This link joins a robot's shoulder to its elbow and carries everything beyond. Datum: z from the shoulder axis along the link, y from the robot's middle plane, x across.

- Shoulder reducer output: face at y 140, pilot Ø166, fifteen M12 on Ø130 (0, ±19, ±38° about 0, 120 and 240° from x), Ø10 dowel at x −65.
- Elbow output at z 760: face at y 128, pilot Ø120, twelve M10 on Ø90 (±12.5, ±37.5° about the same), Ø8 dowel at x −45.
- Both reducer cases, Ø238 and Ø183, end at y 120.
- End stops: tubular crush cups, Ø30, centred at y 118, hit the link squarely. Shoulder: radius 139, ±42° from the link's line, wall 3.5, 65 kN. Elbow: radius 112, ±40°, 28 kN. Their lugs reach y 134.
- Outside: cable clips on M6 at x 25, z 270 and 530; an earth wire on M5 at x 32, z 365; a hose guide by each axis on two M5, 18 apart; a grease plug M8x1 at x −28 in each hub.
- A 4 mm gauge key sets each axis to zero, in a notch in the hub's rim: toward −z at the shoulder, toward +x at the elbow.

Peak torque 3300 N m. 400 a year.

The end stops choose the material. The shoulder cup's rim has 291 mm², so 65 kN presses at least 223 MPa into the link. Ductile iron bears that, and as-cast aluminium would not. Sand casting gives the hollow shape at 400 a year.

Between the hubs the link is a box, about 140 × 80 mm at the waist with walls of 6.5 to 8 mm. The peak torque gives 3300 N m / 110 000 mm³ = 30 MPa there. The inner face bellies out to y 84, where no reducer is in the way. One core forms the inside, through three windows and two raised, curved ports in that face.

The stop faces are flat and radial, so the cups fold straight. At the shoulder the link's own flank and inner face are too small for that: they would end the stop faces at radius 150 and y 105 with a rounded corner, and the relief takes 2 mm at the root, while the cup spans radius 124 to 154 and starts at y 103. About 110 mm² of its rim would hang over, so it would fold askew, and 65 kN on the other 180 mm² would be 360 MPa, above the 250 MPa or so at which common ductile iron yields. So cast pads carry these faces out to radius 156 and down to y 101; 270 mm² bear, at 240 MPa. The pads start at the mould's parting, y 148, so that the pattern still draws. The stop faces at both ends run into the hubs in round reliefs, R 23 and R 18, because a sharp corner there would start a crack. Two ribs, 8 mm high, bridge the shoulder's reliefs on the back.

The screws clamp 17 mm of iron at the shoulder and 22 mm at the elbow. Each dowel enters a slot that points at the pilot, so only the pilot centres.

The part in build123d (millimetres):

```python
"""Lower arm."""

import math
from functools import cache
from typing import NamedTuple
from build123d import *

ARM_LENGTH = 760
J2_RANGE, J3_RANGE, OVERRUN = (-80, 150), (-100, 80), 3  # forward and down count positive; the buffers meet the arm so far beyond
X, Y, Z = Vector(1, 0, 0), Vector(0, 1, 0), Vector(0, 0, 1)
STOCK, DRAFT, BLEND = 3, 1.5, 4  # on castings: machining stock, degrees of draft, radius of inside corners
PLAY = 0.04
FLOAT = 0.5  # room for a dowel along its slot, which takes up the tolerances
LEAD_IN = 0.8
PITCH = {2: 0.4, 3: 0.5, 4: 0.7, 5: 0.8, 6: 1, 8: 1.25, 10: 1.5, 12: 1.75}
CLEAR = {2: 2.4, 3: 3.4, 4: 4.5, 5: 5.5, 6: 6.6, 8: 9, 10: 11, 12: 13.5}
DRILL_POINT = 140
NOTCH_W = 4  # each axis has two notches that take one gauge key at its zero
CASE_Y = 92  # where the cases of the J2 and J3 reducers bear
HUB_R, ELBOW_HUB_R, FLANK_R = 120, 92, 2100
ARM_FACE, ARM_BACK, ARM_PARTING, ARM_WALL = 124, 165, 148, 7
ARM_BELLY = (400, 84)  # z and y where the inner face stands out most
ARM_STEPS = (124, 96)  # radii that clear the reducers
ARM_WINDOWS = [(226, 90), (378, 72), (530, 68)]  # z, width
ARM_WINDOW_H = 70
ARM_COLLARS = [(0, 90, 136, 186, 25, 72), (ARM_LENGTH, -90, 98, 152, 26, 70)]  # centre z, way, radii, half angle, top y
J2_BOLT_Y, J3_BOLT_Y, HUB_PLUG_X = 157, 150, -28
ARM_CLIPS_Z, ARM_EARTH_AT, ARM_PAD_Y = (270, 530), (32, 365), 169  # pads on the back
HORN_RELIEFS, RELIEF_IN, RELIEF_TURN = (23, 18), 5, 10  # the round reliefs at the horns' roots: radii, so far inside the hub's rim, so many degrees past the horn
HORN_PAD_R, HORN_PAD_T, HORN_PAD_Y = 157, 16, 101  # pads that bring the shoulder's stop faces under the whole cup: radius at the parting, thickness behind the face, and the y they reach down to
ARM_RIB, ARM_RIB_HIGH, ARM_RIB_SLOPE = [(106, 0), (80, 175), (42, 175), (42, 0)], 8, 40  # x and z of two flat ribs on the back, which bridge the shoulder's reliefs
GUIDE_TURN = 30
GUIDE_BOLTS = [(4, -9), (4, 9)]
BUFFER_D = 30
LUG_TOP = 134
ARM_WRAP = 25
WRAP_GRIP = 0.4


def polar(r, degrees):
    return r * math.cos(math.radians(degrees)), r * math.sin(math.radians(degrees))


def ring(count, circle, start=0):
    return [polar(circle / 2, start + k * 360 / count) for k in range(count)]


def clusters(circle, angles):
    """Three groups of bolts, between the crankshafts of a cycloidal reducer."""
    return [polar(circle / 2, 120 * k + a) for k in range(3) for a in angles]


def grid(w, h, u=0, v=0):
    return [(u + a * w / 2, v + b * h / 2) for a, b in ((1, 1), (-1, 1), (-1, -1), (1, -1))]


def facing(way, x=0, y=0, z=0):
    """A plane that looks along way. Its first axis is x, or y if it looks along x."""
    normal = [(way[1] == a) * (1 if way[0] == "+" else -1) for a in "XYZ"]
    return Plane((x, y, z), x_dir=(0, 1, 0) if way[1] == "X" else (1, 0, 0), z_dir=normal)


class Cycloidal(NamedTuple):
    """z = 0 is the face on which the case bears; the carrier points to +z."""
    d: int
    t: int
    pilot: int
    pilot_t: int
    body: int
    body_t: int
    screw: int
    bolts: list
    out: int
    out_z: int
    out_screw: int
    out_bolts: list
    dowel: int
    dowel_at: tuple
    head_z: int


class Clip(NamedTuple):
    """A P-clip: its bore and width, its screw, and how far that stands from the loop's middle."""
    bore: float
    wide: int
    screw: int
    reach: int


class Stops(NamedTuple):
    """Two buffers at radius r. The arm's horn spans the half angle horn; swing is how the arm points at the two ends, forward from upright."""
    r: int
    horn: int
    swing: tuple

    @property
    def tips(self):
        return self.swing[1] + OVERRUN + self.horn, self.swing[0] - OVERRUN - self.horn + 360


J2_STOPS, J3_STOPS = Stops(139, 42, J2_RANGE), Stops(112, 40, (180 - J3_RANGE[1], 180 - J3_RANGE[0]))
HARNESS_CLIP = Clip(ARM_WRAP - WRAP_GRIP, 15, 6, 25)
J2_RV = Cycloidal(238, 28, 192, 18, 180, 56, 10, ring(24, 217, 7.5), 166, 48, 12, clusters(130, (-38, -19, 0, 19, 38)), 10, (-65, 0), 17)
J3_RV = Cycloidal(183, 28, 146, 18, 136, 33, 8, ring(16, 165, 11.25), 120, 36, 10, clusters(90, (-37.5, -12.5, 12.5, 37.5)), 8, (-45, 0), 19)
DOWEL_SLOT = 12.5  # depth of the slots that take the dowels of the two reducers


def outline(points, plane=Plane.XY):
    """A face through corners (u, v), or (u, v, radius) where they are rounded."""
    corners = []
    for k, p in enumerate(points):
        here, before, after = (Vector(q[0], q[1]) for q in (p, points[k - 1], points[(k + 1) % len(points)]))
        if len(p) < 3 or not p[2]:
            corners.append([here])
            continue
        a, b = (before - here).normalized(), (after - here).normalized()
        half = math.radians(a.get_angle(b)) / 2
        reach = p[2] / math.tan(half)
        corners.append([here + a * reach, here + (a + b).normalized() * (p[2] / math.sin(half) - p[2]), here + b * reach])
    edges = []
    for corner, following in zip(corners, corners[1:] + corners[:1]):
        if len(corner) == 3:
            edges.append(Edge.make_three_point_arc(*corner))
        if (following[0] - corner[-1]).length > 1e-6:
            edges.append(Edge.make_line(corner[-1], following[0]))
    face = Face(Wire(edges))
    return plane * (face if face.normal_at().Z > 0 else -face)


def disc(r, plane, u=0, v=0):
    return plane * Pos(u, v) * Face(Wire.make_circle(r))


def oblong(w, h, r, plane, u=0, v=0):
    return outline([(*p, r) for p in grid(w, h, u, v)], plane)


def lathe(points, plane=Plane.XY, mode=Mode.ADD):
    """Revolves corners (radius, height) about the plane's normal."""
    section = outline(points, Plane(plane.origin, x_dir=plane.x_dir, z_dir=-plane.y_dir))
    return revolve(section, Axis(plane.origin, plane.z_dir), mode=mode)


def drafted(face, amount, edge=0, draft=DRAFT):
    """The face drawn out along its normal (back, if amount is negative) with draft, its far edge rounded."""
    face = face if amount > 0 else -face
    with BuildPart() as lump:
        extrude(face, abs(amount), taper=draft)
        if edge:
            fillet(lump.faces().sort_by(Axis(face.center(), face.normal_at()))[-1].edges(), edge)
    return lump.part


class Holes(NamedTuple):
    """Drilled, tapped, reamed or bored holes. sink is a counterbore or spot face (diameter, depth), or widens a hole of the diameter bored; depths count from face.
    A tapped hole is drilled runout pitches deeper than the tap goes; one that is bored is not drilled."""
    name: str
    face: Plane
    spots: list
    d: float
    depth: float
    kind: str = "drill"
    sink: tuple = ()
    fine: float = 0
    bored: float = 0
    runout: float = 2.5

    @property
    def pitch(self):
        return self.fine or PITCH[self.d]

    @property
    def drill(self):
        """Diameter and full depth of the drilled hole."""
        if self.kind == "tap":
            return round(self.d - self.pitch + 0.001, 1), self.depth + round(self.runout * self.pitch, 1)
        return (self.d - 0.2, self.depth + 0.55) if self.kind == "ream" else (self.d, self.depth)

    def solids(self):
        d, depth = self.drill
        steps = [self.sink] * bool(self.sink) + [(self.d, self.depth)] * (d < self.d) + [(d, depth)]
        corners, top = [(0, 0)], 0
        for size, bottom in steps:
            corners += [(size / 2, -top), (size / 2, -bottom)]
            top = bottom
        with BuildPart() as hole:
            lathe([*corners, (0, -depth - d / 2 / math.tan(math.radians(DRILL_POINT / 2)))] if self.d else corners[:3] + [(0, -self.sink[1])])
        return [self.face * Pos(*spot) * hole.part for spot in self.spots]


class Seat(NamedTuple):
    """A round pocket or bore in a hole cast to the diameter cored. A fit has a lead-in; depth 0 only faces off the stock above."""
    name: str
    face: Plane
    d: float
    depth: float = 0
    cored: float = 0
    fit: bool = False
    above: float = 0

    def solids(self):
        r = self.d / 2
        mouth = [(r + LEAD_IN, 0), (r, -LEAD_IN)] if self.fit else [(r, self.above)]
        with BuildPart() as seat:
            lathe([(0, self.above), *mouth, (r, -self.depth), (0, -self.depth)], self.face)
        return [seat.part]


class Flat(NamedTuple):
    """A flat, w by h, from which the stock above is milled; walled if metal stands beside it, so that an end mill must keep within it."""
    name: str
    face: Plane
    w: float
    h: float
    above: float = STOCK + 1
    walled: bool = False

    def solids(self):
        return [Solid.extrude(oblong(self.w, self.h, 10 * self.walled, self.face), self.face.z_dir * self.above)]


class Slot(NamedTuple):
    """What an end mill of diameter d takes on its way from start to end along the face's first axis."""
    name: str
    face: Plane
    d: float
    start: float
    end: float
    depth: float

    def solids(self):
        return [Solid.extrude(oblong(abs(self.end - self.start) + self.d, self.d, self.d / 2, self.face, (self.start + self.end) / 2), self.face.z_dir * -self.depth)]


class PinSlot(NamedTuple):
    """For a dowel that clocks a piloted joint. It fits the pin's sides and points at the pilot, along the face's first axis, so that their distance may be off by FLOAT."""
    name: str
    face: Plane
    spot: tuple
    pin: float
    depth: float

    @property
    def wide(self):
        return self.pin + PLAY

    def solids(self):
        return [Solid.extrude(oblong(self.wide + 2 * FLOAT, self.wide, self.wide / 2, self.face, *self.spot), self.face.z_dir * -self.depth)]


def machine(cuts):
    """Takes the milled features out of the piece that is being built, then the holes."""
    for holes in (False, True):
        if tools := [solid for cut in cuts if isinstance(cut, Holes) == holes for solid in cut.solids()]:
            add(tools, mode=Mode.SUBTRACT, clean=False)


def tapped(name, face, spots, d, depth, **more):
    return Holes(name, face, spots, d, depth, "tap", **more)


def zero_notch(face, way, start, end, depth=3):
    """It runs out of the face's rim along way."""
    return Slot("zero notch", Plane(face.origin + face.z_dir * 2, way, face.z_dir), NOTCH_W, start, end, depth + 2)


def arm_outline(inset, y):
    """Two hubs, and a hollow arc on each flank that is tangent to both."""
    a, b = FLANK_R + HUB_R, FLANK_R + ELBOW_HUB_R
    z = (a * a - b * b + ARM_LENGTH ** 2) / (2 * ARM_LENGTH)
    centre, top = Vector(math.sqrt(a * a - z * z), z), Vector(0, ARM_LENGTH)
    low, high = centre * ((HUB_R - inset) / a), top + (centre - top) * ((ELBOW_HUB_R - inset) / b)
    waist = centre - Vector(FLANK_R + inset, 0)
    left = [Vector(-p.X, p.Y) for p in (low, waist, high)]
    with BuildSketch(Plane.XZ.offset(-y)) as sketch:
        with BuildLine():
            ThreePointArc(left[0], (0, inset - HUB_R), low)
            ThreePointArc(low, waist, high)
            ThreePointArc(high, (0, ARM_LENGTH + ELBOW_HUB_R - inset), left[2])
            ThreePointArc(*left[::-1])
        make_face()
    return sketch.sketch.face()


def arm_side(inset):
    """The arm seen from the front: its inner face bellies out toward the motors."""
    z, y = ARM_BELLY
    slope, radius = 0.165, FLANK_R - inset
    apex, level = y + inset - radius * (math.hypot(1, slope) - 1), ARM_FACE - 6 + inset
    run = (level - apex) / slope
    return outline([(level, -150), (ARM_BACK + 10, -150), (ARM_BACK + 10, ARM_LENGTH + 150), (level, ARM_LENGTH + 150), (level, z + run, 100), (apex, z, radius), (level, z - run, 100)], Plane.YZ)


def collar_outline(centre, way, inner, outer, half, inset, y):
    """A curved slot about a hub."""
    with BuildSketch(Plane.XZ.offset(-y)) as sketch:
        with BuildLine():
            spans = [(r, half - math.degrees(inset / r)) for r in (inner + inset, outer - inset)]
            arcs = [CenterArc((0, centre), r, way - a, 2 * a) for r, a in spans]
            Line(arcs[0] @ 0, arcs[1] @ 0)
            Line(arcs[0] @ 1, arcs[1] @ 1)
        make_face()
        fillet(sketch.vertices(), 20 - inset)
    return sketch.sketch.face()


ARM_HUBS = [(0, J2_RV, ARM_STEPS[0], J2_BOLT_Y), (ARM_LENGTH, J3_RV, ARM_STEPS[1], J3_BOLT_Y)]
ARM_HORNS = [(0, 1, HUB_R, J2_STOPS), (ARM_LENGTH, -1, ELBOW_HUB_R, J3_STOPS)]  # centre z, way, the hub's radius
ARM_CLIP_SEATS, ARM_EARTH_SEAT = [facing("+Y", HARNESS_CLIP.reach, ARM_PAD_Y, z) for z in ARM_CLIPS_Z], facing("+Y", ARM_EARTH_AT[0], ARM_PAD_Y, ARM_EARTH_AT[1])
ARM_PADS = [*((seat.shift_origin(seat.origin - X * HARNESS_CLIP.reach / 2), 50, 24) for seat in ARM_CLIP_SEATS), (ARM_EARTH_SEAT, 24, 24)]  # middle, width, height
GUIDE_SEATS = [Plane((0, bolt_y, z), x_dir=(Z * -way).rotate(Axis.Y, -way * GUIDE_TURN), z_dir=Y) for (z, _, _, bolt_y), (_, way, _, _) in zip(ARM_HUBS, ARM_HORNS)]


def horn_room(z, way, hub, stops, relief, side):
    """The room before a horn, for lug and buffer. It runs into the hub in a round relief, which keeps the horn's root from cracking."""
    deep = 50
    (x, reach), (u, v) = polar(2 * hub, 90 - stops.horn), polar(hub - RELIEF_IN, 90 - stops.horn - RELIEF_TURN)
    with BuildSketch(facing("-Y", 0, LUG_TOP + 4 - deep, z)) as room:
        add(outline([(0, 0), (side * x, 0), (side * x, way * reach)]))
        Circle(hub + 1, mode=Mode.SUBTRACT)
        with Locations((side * u, way * v)):
            Circle(relief)
        fillet(room.vertices(), BLEND + 1)
        offset(amount=deep * math.tan(math.radians(DRAFT)))
    return drafted(room.sketch.face(), -deep, BLEND - 1)


@cache
def arm_outer():
    with BuildPart() as arm:
        add(drafted(arm_outline(0, ARM_PARTING), ARM_PARTING - 60))
        extrude(arm_side(0), 150, both=True, mode=Mode.INTERSECT)
        fillet([e for e in arm.edges() if e.bounding_box().max.Y < ARM_FACE and e.bounding_box().size.Z > 1], 9)
        add(drafted(arm_outline(0, ARM_PARTING), ARM_PARTING - ARM_BACK, 9))
        for centre, way, inner, outer, half, top in ARM_COLLARS:
            add(loft([collar_outline(centre, way, inner, outer, half, inset, y) for inset, y in ((0, ARM_FACE - 8), (4, top))], ruled=True, mode=Mode.PRIVATE))
            fillet(arm.edges(Select.NEW), BLEND)
        for side in (-1, 1):
            add(drafted(outline([(side * x, -z, 16) for x, z in ARM_RIB], facing("+Y", y=ARM_BACK - 1)), ARM_RIB_HIGH + 1, BLEND, 90 - ARM_RIB_SLOPE))
            along_face = Plane((0, ARM_PARTING, 0), x_dir=Z.rotate(Axis.Y, side * J2_STOPS.horn), z_dir=-Y)
            pad = [(u, side * v) for u, v in ((HUB_R, -2), (HORN_PAD_R, -2), (HORN_PAD_R, HORN_PAD_T), (HUB_R, HORN_PAD_T))]
            add(drafted(outline(pad, along_face), ARM_PARTING - HORN_PAD_Y))  # stands 2 proud of the stop face, until the room before the horn trims it flush
        for z, unit, step, bolt_y in ARM_HUBS:
            hub = facing("+Y", z=z)
            boss, pocket, floor = unit.out / 2 + 10, unit.out / 2 - STOCK, CASE_Y + unit.out_z - STOCK
            lathe([(0, 50), (step + 2, 50), (step, ARM_FACE + 2, 3), (boss + 2, ARM_FACE + 2), (boss, ARM_FACE - STOCK), (pocket + 1, ARM_FACE - STOCK), (pocket, floor), (0, floor)], hub, Mode.SUBTRACT)
            lathe([(0, bolt_y + STOCK), (unit.out / 2 + 1, bolt_y + STOCK, 3), (unit.out / 2 + 6, ARM_BACK + ARM_RIB_HIGH + 2), (0, ARM_BACK + ARM_RIB_HIGH + 2)], hub, Mode.SUBTRACT)
        for horn, relief in zip(ARM_HORNS, HORN_RELIEFS):  # each horn has two flat radial faces, which meet the buffers
            add([horn_room(*horn, relief, side) for side in (-1, 1)], mode=Mode.SUBTRACT)
        for seat, w, h in ARM_PADS:
            add(drafted(oblong(w, h, 8, seat.offset(ARM_BACK - 2 - ARM_PAD_Y)), ARM_PAD_Y + STOCK - ARM_BACK + 2, draft=10))
    return arm.part


@cache
def arm_rooms():
    with BuildPart() as room:
        extrude(arm_outline(ARM_WALL + 1, ARM_BACK - ARM_WALL), 100)
        extrude(arm_side(ARM_WALL), 150, both=True, mode=Mode.INTERSECT)
        fillet([e for e in room.edges() if e.bounding_box().size.Z > 1], 5)
        for z, _, step, _ in ARM_HUBS:
            extrude(disc(step + ARM_WALL + 2, facing("+Y", z=z)), 200, mode=Mode.SUBTRACT)
        for z, way, _, stops in ARM_HORNS:  # metal behind the horns
            x, reach = polar(stops.r, 90 - stops.horn)
            for side in (-1, 1):
                extrude(disc(BUFFER_D - 2, facing("+Y", side * x, 0, z + way * reach)), 200, mode=Mode.SUBTRACT)
        for z, width in ARM_WINDOWS:
            add(drafted(oblong(width + 1, ARM_WINDOW_H + 1, 20, facing("-Y", 0, ARM_FACE - 10, z)), 55))
        for centre, way, inner, outer, half, top in ARM_COLLARS:
            add(loft([collar_outline(centre, way, inner, outer, half, inset, y) for inset, y in ((10, ARM_FACE + 4), (12, top - 15))], ruled=True, mode=Mode.PRIVATE))
    return room.part


ARM_CUTS = [
    *(cut for z, unit, _, bolt_y in ARM_HUBS for cut in (
        Seat("hub face", facing("-Y", 0, ARM_FACE, z), unit.out + 26, cored=unit.out - 10, above=STOCK),
        Seat("carrier face", facing("-Y", 0, CASE_Y + unit.out_z, z), unit.out - 8, above=STOCK),
        Seat("carrier pilot", facing("-Y", 0, ARM_FACE, z), unit.out, CASE_Y + unit.out_z - ARM_FACE, unit.out - 2 * STOCK, True),
        Holes("carrier screws", facing("-Y", 0, CASE_Y + unit.out_z, z), unit.out_bolts, CLEAR[unit.out_screw], 26),
        PinSlot("carrier dowel", facing("-Y", 0, CASE_Y + unit.out_z, z), unit.dowel_at, unit.dowel, DOWEL_SLOT),
        Seat("screw seat", facing("+Y", 0, bolt_y, z), unit.out - 6, above=STOCK),
        Seat("grease room", facing("-Y", 0, CASE_Y + unit.out_z, z), 2 * abs(HUB_PLUG_X) + 9, 2),
        tapped("grease port", facing("+Y", 0, bolt_y, z), [(HUB_PLUG_X, 0)], 8, 25, fine=1))),
    zero_notch(facing("-Y", 0, ARM_FACE + 2), -Z, HUB_R - 7, HUB_R + 3),
    zero_notch(facing("-Y", 0, ARM_FACE + 2, ARM_LENGTH), X, ELBOW_HUB_R - 7, ELBOW_HUB_R + 3),
    *(tapped("hose guide", seat, GUIDE_BOLTS, 5, 8.5) for seat in GUIDE_SEATS),
    *(Flat("pad", seat, w + 4, h + 4) for seat, w, h in ARM_PADS),
    *(tapped("harness clip", seat, [(0, 0)], HARNESS_CLIP.screw, 13) for seat in ARM_CLIP_SEATS),
    tapped("earth", ARM_EARTH_SEAT, [(0, 0)], 5, 13),
]


@cache
def make_lower_arm():
    with BuildPart() as arm:
        add(arm_outer())
        add(arm_rooms(), mode=Mode.SUBTRACT)
        machine(ARM_CUTS)
    return arm.part


result = make_lower_arm()
```
